A rigid 1-1/4 NPT supply conduit, 42.2 mm outside and about 35 mm inside, comes down onto the flat 1.2 mm steel top of an outdoor meter box, and this part joins the two, keeping out driving rain and keeping the wires off the pipe's cut end. Taking the conduit's axis and the box's top face as datum, four M5 screws with serrated 10.8 mm heads and a sealing patch on the thread stand at 66.7 x 54 mm, a raised rim round the wire entry is 60 mm across at its foot and 2.4 mm high, and a 1.5 mm rubber gasket has to end up 1.2 mm thick; the flat reaches 40 mm behind the axis, and there are 66 mm of height to spare. Plan for 50,000 a year, at -30 to 60 °C.

The box's sheet is too thin for a pipe thread, so the thread needs a body of its own. I die cast it in A380, powder coat it and only then cut the taper thread on a lathe. Coat in the thread would insulate the conduit from the box and keep it from screwing home. The screws' serrated heads bite through the coat under them and carry the earth on to the box.

The pipe's socket is 21.5 mm deep, enough for the roughly 18 mm of effective thread on such a pipe. It ends on a stop 3 mm thick with a rounded 34.2 mm throat, narrower than the pipe's bore, so the wires bear on that.

Left solid, the metal round the socket would be 12 mm thick and likely to cast porous. I core it from below, leaving an outer wall of 3 mm and a tube of 3 to 4 mm, with 1.5 degrees of draft. The tube ends 0.8 mm above the box's rim.

The flange is 82.6 x 70 mm. Four pads under it, 1.2 mm high, stop on the steel and set the gasket's squeeze. Neither they nor the serrated heads seal the screw holes; the patch on the screws' threads keeps the rain out there.

CAD program (build123d, mm):

```python
"""Hub, upright on the conduit's axis: x across the box, y toward the wall, z up from the flange's underside, 1.2 mm above the box's top face."""

from math import radians, tan
from build123d import *

HUB_HOLES = (66.7, 54)
HUB_L, HUB_W, HUB_FLANGE, HUB_CORNER = 82.6, 70, 7, 5
HUB_D, HUB_H, HUB_WALL, HUB_DRAFT = 66.5, 26.5, 3, 1.5
NPT_D = 42.2
THROAT_D, STOP_Z, STOP_T = 34.2, 5, 3  # rounded conduit stop, which keeps the wires off the pipe's end
PAD_D = 9  # four pads seat on the box's steel top and set the gasket's squeeze
GASKET_SET = 1.2
LOW = (Align.CENTER, Align.CENTER, Align.MIN)


def near(builder, *points):
    """The corners of a sketch that lie nearest to the points."""
    return [builder.vertices().sort_by_distance((*p, 0))[0] for p in points]


lean, tube = tan(radians(HUB_DRAFT)), NPT_D / 2 + HUB_WALL + 0.7
mouth, roof, foot = HUB_D / 2 - HUB_WALL, HUB_H - HUB_WALL, STOP_Z - STOP_T
with BuildPart() as hub:
    with BuildSketch():
        RectangleRounded(HUB_L, HUB_W, HUB_CORNER)
    extrude(amount=HUB_FLANGE, taper=HUB_DRAFT)
    fillet(hub.edges().group_by(Axis.Z)[-1], 0.5)
    Cone(HUB_D / 2, HUB_D / 2 - HUB_H * lean, HUB_H, align=LOW)
    fillet(hub.edges().filter_by(GeomType.CIRCLE).filter_by(lambda e: e.is_closed).sort_by(Axis.Z)[-2], 0.8)
    fillet(hub.edges().group_by(Axis.Z)[-1], 2.5)
    with BuildSketch(Plane.XZ) as hollow:  # cored from below
        Polygon((0, 0), (mouth, 0), (mouth - roof * lean, roof), (tube, roof), (tube - (roof - foot) * lean, foot),
                (THROAT_D / 2, foot), (THROAT_D / 2, STOP_Z), (NPT_D / 2, STOP_Z), (NPT_D / 2, HUB_H), (0, HUB_H), align=None)
        fillet(near(hollow, (mouth, roof), (tube, roof)), 1.5)
        fillet(near(hollow, (THROAT_D / 2, foot), (THROAT_D / 2, STOP_Z)), 1.4)
    revolve(axis=Axis.Z, mode=Mode.SUBTRACT)
    with Locations((0, 0, -GASKET_SET)), GridLocations(*HUB_HOLES, 2, 2):
        Cone(PAD_D / 2, PAD_D / 2 + 0.1, GASKET_SET, align=LOW)
        Cone(3.2, 3, GASKET_SET + HUB_FLANGE, align=LOW, mode=Mode.SUBTRACT)

result = hub.part
```
